- Receives a floating antenna buoy that a winch draws home, and holds it steady in flight.
- Datum: the cup's underside, on the tether's axis.
- Buoy when docked: a 45 degree cone from 10 in diameter at z = 7 to 34 at z = 19, then 49 at z = 30, 55 at z = 38, 58 at z = 44 and 61 at z = 57. A slim rubber tip points down from z = 7 into the tether's way. Mass 125 g.
- The buoy may arrive off centre, tip first.
- Tether: 1.2 mm, bend radius at least 12; pull 14 N at docking.
- Below: a flat collar, 43 across, with a 5 mm guide bore and three M3 threads on a 15 radius. It has 3 mm drain holes midway between them.
- Out in the weather and under water; it must empty itself.
- Two a year.

Docking has two stages: catch the buoy, then centre it. The wall follows the buoy's shape and opens to 63 mm inside, with about 1 mm of room near the top, so the buoy can't rock far. The rim turns outward in a lip 88 mm across, and the rubber tip rides over it instead of catching.

A 45 degree seat between 6 and 10 mm radius then takes the buoy's cone and centres it. 14 N over that ring's 200 mm² is only 0.07 MPa. Inside the seat the throat curves down to the 5 mm bore with a 12 mm radius, so a tether that leans up to 28 degrees isn't bent too tightly. Beyond that it bends round the rim as well. A rim merely rolled to a 1.3 mm radius would fall far short of the 12 mm that the tether needs, so the lip turns outward through a right angle on a 12 mm radius, and guides the tether until it runs out level. The lip is as thick as the wall, and its edge is rounded to 0.8 mm. A tether that hung below level would bend round this edge, so the winch's designer is asked to have the buoy home while the cup is still well under water.

The wall is 1.6 mm measured level, about 1.5 mm square to the flare, and the floor 3 mm, under three M3 screws. Three 3 mm holes between them line up with the collar's drains.

The flared wall surrounds a free-standing seat, which sintered PA12 gives in one piece, without support.

The part in OpenSCAD (millimetres):

```openscad
// Cup. Its throat is a trumpet of the tether's least bend radius, which runs out into the buoy's conical seat.

$fn = 180;
eps = 0.01;

M3_CLEAR = 3.4;
DRAIN_D = 3;
TETHER_D = 1.2;
SHEAVE_R = 10 * TETHER_D;
GUIDE_BORE = 5;
WAIST_R = 21.5;
CUP_FLARE = [[WAIST_R, 11], [24, 20], [29.3, 33], [32, 46], [33, 53.7]]; // radius, height
CUP_WALL = 1.6;
CUP_FLOOR = 3;
CUP_SCREW_R = 15;
SEAT_R = 10;
BUOY_LIFT = 7;
BUOY_TIP_R = 5;

guide = GUIDE_BORE / 2;
seat_z = BUOY_LIFT - BUOY_TIP_R;
slant = SHEAVE_R * (1 - sqrt(0.5));
inside = [for (p = CUP_FLARE) p - [CUP_WALL, 0]];
flare_top = CUP_FLARE[len(CUP_FLARE) - 1];
inside_top = inside[len(inside) - 1];
lip = inside_top + [SHEAVE_R, SHEAVE_R]; // the lip has the throat's radius, and ends level here
trumpet = [guide + slant, seat_z + guide + slant];

// Arc from a up to, but without, b; it turns clockwise if r is positive
function radius_arc(a, b, r, steps = 24) =
    let (
        d = b - a,
        c = (a + b) / 2 + sign(r) * sqrt(r * r - d * d / 4) * [d.y, -d.x] / norm(d),
        start = atan2(a.y - c.y, a.x - c.x),
        sweep = -2 * asin(norm(d) / 2 / r)
    )
    [for (i = [0 : steps - 1])
        let (t = start + sweep * i / steps)
        c + abs(r) * [cos(t), sin(t)]];

function taxi(v) = abs(v.x) + abs(v.y);

// Velocities m at the points p, a time h apart, that make the curvature continuous
function relax(p, h, m, rounds = 40) =
    rounds == 0 ? m :
    relax(p, h, [for (i = [0 : len(p) - 1])
        i == 0 || i == len(p) - 1 ? m[i] :
        (3 * (h[i] / h[i - 1] * (p[i] - p[i - 1]) + h[i - 1] / h[i] * (p[i + 1] - p[i]))
            - h[i] * m[i - 1] - h[i - 1] * m[i + 1]) / (2 * (h[i - 1] + h[i]))
    ], rounds - 1);

// Cubic spline through p, from its first point up to, but without, its last
function spline(p, first, last, steps = 12) =
    let (
        n = len(p) - 1,
        h = [for (i = [0 : n - 1]) norm(p[i + 1] - p[i])],
        d = [for (i = [0 : n - 1]) (p[i + 1] - p[i]) / h[i]],
        v0 = d[0] + (d[0] - d[1]) * h[0] / (h[0] + h[1]),
        v1 = d[n - 1] + (d[n - 1] - d[n - 2]) * h[n - 1] / (h[n - 1] + h[n - 2]),
        m = relax(p, h, [for (i = [0 : n])
            i == 0 ? first * taxi(v0) / taxi(first) :
            i == n ? last * taxi(v1) / taxi(last) : d[i]])
    )
    [for (i = [0 : n - 1], k = [0 : steps - 1])
        let (u = k / steps, w = 1 - u)
        p[i] * (1 + 2 * u) * w * w + p[i + 1] * u * u * (3 - 2 * u)
            + h[i] * (m[i] * u * w * w - m[i + 1] * u * u * w)];

function reverse(list) = [for (i = [len(list) - 1 : -1 : 0]) list[i]];

module profile() {
    polygon(concat(
        [
            [WAIST_R - CUP_WALL, CUP_FLOOR],
            [SEAT_R + 1.5, CUP_FLOOR],
            [SEAT_R + 1.5, seat_z + SEAT_R],
            [SEAT_R, seat_z + SEAT_R]
        ],
        radius_arc(trumpet, [guide, 0], -SHEAVE_R),
        [[guide, 0], [WAIST_R, 0]],
        spline(CUP_FLARE, [0, 1], [0.08, 1]),
        radius_arc(flare_top, lip - [0, CUP_WALL], SHEAVE_R - CUP_WALL),
        [for (a = [-90 : 15 : 75])
            lip - [0, CUP_WALL / 2] + CUP_WALL / 2 * [cos(a), sin(a)]],
        radius_arc(lip, inside_top, -SHEAVE_R), // tether and buoy's tip ride over it
        [inside_top],
        reverse(spline(inside, [0, 1], [0.08, 1]))
    ));
}

module floor_holes(d, start = 0) {
    for (i = [0 : 2])
        rotate([0, 0, start + i * 120])
            translate([CUP_SCREW_R, 0, -eps])
                cylinder(d = d, h = CUP_FLOOR + 2 * eps);
}

difference() {
    rotate_extrude()
        profile();
    floor_holes(M3_CLEAR);
    floor_holes(DRAIN_D, 60);
}
```
